Close to the output of a strong little servo, one wheel has to carry high torque in very little room. Heights are from its lower face.
- Driver: case-hardened pinion, 11 teeth, module 0.5, 25°, profile shift +0.2, at 13.5 mm centres, teeth from −0.5 to 3.2 mm.
- The wheel drives a steel pinion on its own axis through that pinion's toothed end: 12 teeth of module 0.7, 25°, profile shift +0.1, thinned by 0.05 mm for backlash, turned down to Ø8.5, 3.2 mm long.
- A Ø10 shaft turns 16.45 mm from the axis.
- Two fixed screw bosses, up to Ø4.65 beside the wheel, stand 13.74 mm from the axis.
- Another gear turns below −0.5 mm; a fixed face lies at 3.3 mm.
- Torque 1.2 N m at stall, for seconds; about a third of that lasting.
- Backlash in the mesh 0.1 mm, of which the driver gives 0.025.
- 20,000 a year; greased.

Here the teeth carry 1.2 / 0.01075 m = 112 N on a face only 3.2 mm wide. I estimate 1,230 MPa on the flanks, far beyond brass. The wheel is 42CrMo4, bought at 30 HRC. That is hard enough for stall lasting seconds and still soft enough to hob, so no hardening distorts the teeth afterwards.

The centres give 43 teeth. With a shift of −0.2 the wheel is 22.3 mm across and clears the shaft by 0.3 mm and the screw bosses by 0.27 mm.

It is a plain disc, as thick as the pinion's toothed end is long. The hole is broached with 12 ways for those teeth, and its outer diameter is 0.04 mm under theirs. The tooth flanks take the torque, and the press stops the joint from working loose when the load reverses.

CAD program (CadQuery, mm):

```python
"""Third wheel."""

from math import acos, cos, pi, radians, sin, tan
import cadquery as cq


class Gear:
    def __init__(self, module, teeth, shift, backlash=0.0, pressure_angle=20):
        self.module = module
        self.teeth = teeth
        self.shift = shift
        self.backlash = backlash
        self.pressure_angle = pressure_angle


WHEEL_3 = Gear(0.5, 43, -0.2, 0.075, 25)
PINION_3 = Gear(0.7, 12, 0.1, 0.05, 25)
SPIGOT_PRESS = 0.04
GEAR_EDGE = 0.2
WHEEL_3_T = 3.2
SPIGOT_3_D = 8.5


def polar(radius, angle):
    return radius * cos(angle), radius * sin(angle)


def tip_d(gear):
    return gear.module * (gear.teeth + 2 + 2 * gear.shift)


def root_d(gear):
    return gear.module * (gear.teeth - 2.5 + 2 * gear.shift)


def base_d(gear):
    return gear.module * gear.teeth * cos(radians(gear.pressure_angle))


def half_tooth(gear, radius):
    """Half the angle that an involute tooth takes at that radius."""
    at_pitch, here = radians(gear.pressure_angle), acos(min(base_d(gear) / 2 / radius, 1))
    thickness = gear.module * (pi / 2 + 2 * gear.shift * tan(at_pitch)) - gear.backlash
    return thickness / (gear.module * gear.teeth) + tan(at_pitch) - at_pitch - tan(here) + here


def around(tool, count):
    """That many copies of a tool, evenly spaced about z."""
    shape = tool.val()
    return cq.Workplane("XY").polarArray(0, 0, 360, count).eachpoint(lambda loc: shape.moved(loc))


def tooth_gaps(gear, thickness):
    """What the hob takes from a blank."""
    root, tip, pitch = root_d(gear) / 2, tip_d(gear) / 2 + 0.02, 2 * pi / gear.teeth
    radii = (root, root + 0.4 * (tip - root), tip)
    falling = [polar(r, half_tooth(gear, r)) for r in radii]
    rising = [polar(r, pitch - half_tooth(gear, r)) for r in radii]
    gap = (
        cq.Workplane("XY")
        .moveTo(*falling[2])
        .threePointArc(falling[1], falling[0])
        .threePointArc(polar(root, pitch / 2), rising[0])
        .threePointArc(rising[1], rising[2])
        .threePointArc(polar(tip, pitch / 2), falling[2])
        .close()
        .extrude(thickness)
    )
    return around(gap, gear.teeth)


def pilot_d(pinion):
    """The drilled hole that a wheel's broach starts from."""
    return round(root_d(pinion) + 0.4, 1)


def broached_ways(pinion, spigot_d, thickness):
    """The ways that grip a pinion's toothed spigot by its tips and flanks."""
    inner, outer = pilot_d(pinion) / 2 - 0.1, (spigot_d - SPIGOT_PRESS) / 2
    foot, head = half_tooth(pinion, inner) + 0.02 / inner, half_tooth(pinion, outer) + 0.02 / outer
    way = (
        cq.Workplane("XY")
        .moveTo(*polar(inner, -foot))
        .lineTo(*polar(outer, -head))
        .threePointArc((outer, 0), polar(outer, head))
        .lineTo(*polar(inner, foot))
        .close()
        .extrude(thickness)
    )
    return around(way, pinion.teeth)


gear = WHEEL_3
thickness = WHEEL_3_T
its_pinion = PINION_3
spigot_d = SPIGOT_3_D

result = (
    cq.Workplane("XY")
    .circle(tip_d(gear) / 2)
    .extrude(thickness)
    .edges("%CIRCLE")
    .chamfer(GEAR_EDGE)
    .faces(">Z")
    .workplane()
    .hole(pilot_d(its_pinion))
    .cut(tooth_gaps(gear, thickness))
    .cut(broached_ways(its_pinion, spigot_d, thickness))
)
```
